- Carries a suspension pivot's load past the left drive wheel of a driverless vehicle. It must come off for a wheel change.
- Datum: the axle's middle on the floor; x outward, y rearward, z up, in mm.
- Pivot cheek: outer face x 402, M10 threads at y -229, -205, -154 and -130, z 57.5. It brings 3.1 kN upward.
- Battery rail: its end, 15 wide, at x 402, y 114.5, with M8 threads at z 70 and 100.
- Skirt: inner face x 420, held by M8 screws at y ±114.5, z 48.
- Wheel: 200 diameter, centre y 0, z 100, outer face x 410.
- Pivot pin: 25 diameter at y -150, z 90, out to x 414.6. Its keeper covers y -179 to -121, z 99 to 119.
- Floor plate: top z 35, with weld beads along the cheek.
- Indoor use; 100 a year.

Only 18 mm lies between cheek and skirt, and the tyre takes 8 of them. I fill the space with an 18 mm S355 bar and mill it from inside to a 6 mm web over 106 mm to each side of the axle. That leaves 4 mm beside the tyre. The web ends in R5 corners, where the stress gathers.

At the front the bar must pass under the pin, so it narrows to a tongue 38 mm deep, 2.5 mm below the pin. Its root sweeps up round pin and keeper with R30, because a sharp corner there would sit in the load path. I estimate about 150 MPa at the notches, still to be tested, against a yield of 345.

The outline is laser cut, then both sides are milled. Screw heads sink 11 mm, so the skirt lies flat on the bar and screws into its two tapped holes. A 3 mm chamfer on the lower inner edge clears the weld beads.

The model, in build123d:

```python
"""Left wheel sill. Here x runs rearward from the axle and y up from the floor. In the result z runs inward from the skirt's inner face; in make_wheel_sill, which draws the right sill, z runs outward from the cheek's outer face."""

from build123d import *

PANEL_SEAM = 425
SIDES = (1, -1)
OVAL_Z = 48
BULKHEAD_T = 10
BAY_Y = PANEL_SEAM - BULKHEAD_T
SILL_T, SILL_WEB, SILL_RELIEF, SILL_R = 18, 6, 106, 5  # a bolted bar outside each wheel, thinned to a web this far to both sides of the axle
SILL_Y, SILL_Z, SILL_NECK, SILL_TONGUE = (-242, 126), (37, 115), -117, 75  # its tongue passes under the pivot pin and the keeper
SILL_NECK_R, SILL_CHAMFER = 30, 3  # the tongue's root sweeps up round them; the lower inner edge clears the welds on the base plate
SILL_SCREWS, SILL_END_SCREWS, SILL_SINK = [(y, 57.5) for y in (-229, -205, -154, -130)], (70, 100), 11  # M10 into the outer cheek, M8 into the battery rail's end
TRAY_W = 240
SLIDE_T = 19
BATTERY_RAIL = (15, 80)
BATTERY_RAIL_PITCH = TRAY_W + 2 * SLIDE_T + BATTERY_RAIL[0]
BATTERY_Y = BAY_Y - (BATTERY_RAIL_PITCH + BATTERY_RAIL[0]) / 2
SIDE_OVAL_Y = BATTERY_Y - BATTERY_RAIL_PITCH / 2  # the front rail's middle, in line with the skirts' rear screws
CLEAR = {3: 3.4, 4: 4.5, 5: 5.5, 6: 6.6, 8: 9, 10: 11, 12: 13.5}
COUNTERBORE = {8: 15, 10: 18}
SILL_HOLES = {10: SILL_SCREWS, 8: [(SIDE_OVAL_Y, z) for z in SILL_END_SCREWS]}
CUT = Mode.SUBTRACT


def pair(pitch, x=0, y=0):
    """Two places, pitch apart along x."""
    return [(x + s * pitch / 2, y) for s in SIDES]


def bores(d, face, places, depth):
    """Round bars that reach depth into a face at these places, to be cut away."""
    return [Solid.make_cylinder(d / 2, depth + 1, Plane(face.from_local_coords((x, y, 1)), z_dir=-face.z_dir)) for x, y in places]


SIDE_OVALS = pair(2 * SIDE_OVAL_Y, y=OVAL_Z)


def sill_plan():
    """The outline of a sill; its x runs along the vehicle and its y up."""
    (front, rear), (bottom, top) = SILL_Y, SILL_Z
    with BuildSketch() as plan:
        Polygon((front, bottom), (rear, bottom), (rear, top), (SILL_NECK, top), (SILL_NECK, SILL_TONGUE), (front, SILL_TONGUE), align=None)
        root = (SILL_NECK, SILL_TONGUE)
        fillet(plan.vertices().sort_by_distance(root)[1:], 6)
        fillet(plan.vertices().sort_by_distance(root)[0], SILL_NECK_R)
    return plan.sketch


def make_wheel_sill():  # carries the pivot's load across the wheel well to the battery rail; it is unbolted to change the wheel
    plan, outside = sill_plan(), Plane.XY.offset(SILL_T)
    with BuildPart() as sill:
        extrude(plan, SILL_T)
        with BuildSketch(Plane.XZ):
            RectangleRounded(2 * SILL_RELIEF, 2 * (SILL_T - SILL_WEB), SILL_R)
        extrude(amount=-SILL_Z[1], mode=CUT)
        split(bisect_by=Plane((0, SILL_Z[0], SILL_CHAMFER), z_dir=(0, 1, 1)))
        for d, places in SILL_HOLES.items():
            with Locations(outside), Locations(*places):
                CounterBoreHole(CLEAR[d] / 2, COUNTERBORE[d] / 2, SILL_SINK)
        add(bores(8, outside, SIDE_OVALS, SILL_T), mode=CUT)
    return sill.part


right = make_wheel_sill()
with BuildPart() as sill:
    mirror(right, Plane.XY.offset(SILL_T / 2))

result = sill.part
```
